Holds a 24-inch monitor's swivel in front of a cart's column.

Datum: the middle between two M6 threads in the column's flat front face. The threads are 52 mm apart on a level line; the face is 114 mm wide, and flat over the middle 94 mm.

- Swivel axis: vertical, 114 mm in front of the face. The monitor stem's seat is 24.5 mm above the datum and turns ±70°.
- The swivel needs two bushes pressed into Ø24 with Ø29 flanges, 1.5 mm thick; the upper flange touches the seat. The lower one rests 31.6 mm below the bracket's top, and under it come a spring and a Ø28 pin head, down to 44.5 mm.
- A curved stop key faces the seat, pointing away from the column: radius 17, 4 wide, ±25° long, 7 deep.
- Load: 6 kg, 60 mm in front of the swivel axis, and a push or pull of 150 N on the monitor, 220 mm above the datum.
- Wiped with disinfectant. 50 a year.

The swivel must stand upright although it hangs on a wall, so eye and mounting face are milled from one 6061-T6 block. A welded bracket would have to be bored after welding anyway. It is powder coated with the eye masked.

The swivel sets the height: the pin head ends at 44.5 mm, so the block is 46 mm high, centred on the screws. The eye is Ø42, bored to Ø24 and opened to Ø30 from below.

At the column a plate of 70 x 12 mm takes the two M6 screws. A web 22 mm thick runs from it to the eye, with radii of 8 and 9 mm at its ends.

The weight gives 6 x 9.81 x 0.174 = 10 N·m and a pull on the monitor 150 x 0.22 = 33 N·m. Over 22 x 46² / 6 = 7,760 mm³ that is 5.5 MPa in the web, and about 8 MPa through the bored eye. Tilting about its lower edge, 23 mm below the screws, the plate pulls each with (10 + 150 x 0.243) / 0.023 / 2 = 1,010 N, which an M6 bears easily.

The part in FreeCAD (millimetres):

```python
"""Monitor bracket."""

import FreeCAD as App
import Part
from FreeCAD import Vector
from math import cos, radians, sin, sqrt

CLEAR = {3: 3.4, 4: 4.5, 5: 5.5, 6: 6.6, 8: 9.0}
EYE_D = 42
EYE_H = 46
BUSH = (20, 24, 12)
BUSH_FLANGE = (29, 1.5)
JOURNAL = 41.6
WAVE_T, SHIM_T = 6.5, 0.5  # the spring is squeezed 1.7 and is 1.5 from solid; the shim between it and the lower bush is chosen from 0.2 to 1, to set the friction and to take up wear
STOP_R = 17
STOP_W = 4
STOP_ARC = 25
STOP_POCKET = 7
BRACKET_REACH, BRACKET_T = 114, 12


def arc_slot(r, middle, reach, width):
    def polar(radius, angle):
        return Vector(radius * cos(radians(angle)), radius * sin(radians(angle)), 0)

    first, last = middle - reach, middle + reach
    inner, outer = r - width / 2, r + width / 2
    first_tip = polar(r, first) + polar(width / 2, first - 90)
    last_tip = polar(r, last) + polar(width / 2, last + 90)
    return Part.Face(Part.Wire([
        Part.Arc(polar(outer, first), polar(outer, middle), polar(outer, last)).toShape(),
        Part.Arc(polar(outer, last), last_tip, polar(inner, last)).toShape(),
        Part.Arc(polar(inner, last), polar(inner, middle), polar(inner, first)).toShape(),
        Part.Arc(polar(inner, first), first_tip, polar(outer, first)).toShape(),
    ]))


EYE_FROM = BUSH_FLANGE[1]
EYE_FLOOR = JOURNAL - WAVE_T - SHIM_T - BUSH_FLANGE[1]
EYE_MOUTH = BUSH_FLANGE[0] + 1


def eye(at, stop, depth=EYE_H):
    """The cutters of an eye, where the place is on its face toward the seat."""
    floor, wide = EYE_FLOOR - EYE_FROM, EYE_MOUTH / 2
    down = Vector(0, 0, -1)
    slot = arc_slot(STOP_R, -stop, STOP_ARC, STOP_W + 0.1).translated(at)
    return [
        Part.makeCylinder(BUSH[1] / 2, depth, at, down),
        Part.makeCylinder(wide, depth - floor, at + down * floor, down),
        slot.extrude(down * STOP_POCKET),
    ]


BRACKET_BOLTS = (-26, 26)


def make_monitor_bracket():
    """x runs from the column's face toward the eye, and z up from the block's lower face, which is 23 below the datum."""
    neck = BRACKET_REACH - sqrt((EYE_D / 2) ** 2 - 11 ** 2)
    sides = Part.makePolygon([
        Vector(neck, 11, 0),
        Vector(BRACKET_T, 11, 0),
        Vector(BRACKET_T, 35, 0),
        Vector(0, 35, 0),
        Vector(0, -35, 0),
        Vector(BRACKET_T, -35, 0),
        Vector(BRACKET_T, -11, 0),
        Vector(neck, -11, 0),
    ])
    nose = Part.Arc(Vector(neck, -11, 0), Vector(BRACKET_REACH + EYE_D / 2, 0, 0), Vector(neck, 11, 0)).toShape()
    bracket = Part.Face(Part.Wire(sides.Edges + [nose])).extrude(Vector(0, 0, EYE_H))

    for x, y, radius in [(0, 35, 1), (BRACKET_T, 35, 2), (BRACKET_T, 11, 8), (neck, 11, 9)]:
        corners = [
            e for e in bracket.Edges
            if abs(e.CenterOfMass.x - x) < 1e-4
            and abs(abs(e.CenterOfMass.y) - y) < 1e-4
            and abs(e.CenterOfMass.z - EYE_H / 2) < 1e-4
        ]
        bracket = bracket.makeFillet(radius, corners)

    cutters = eye(Vector(BRACKET_REACH, 0, EYE_H), 0)
    for y in BRACKET_BOLTS:
        cutters.append(Part.makeCylinder(CLEAR[6] / 2, BRACKET_T, Vector(0, y, EYE_H / 2), Vector(1, 0, 0)))
    for cutter in cutters:
        bracket = bracket.cut(cutter)
    return bracket


result = make_monitor_bracket()
Part.show(result)
```
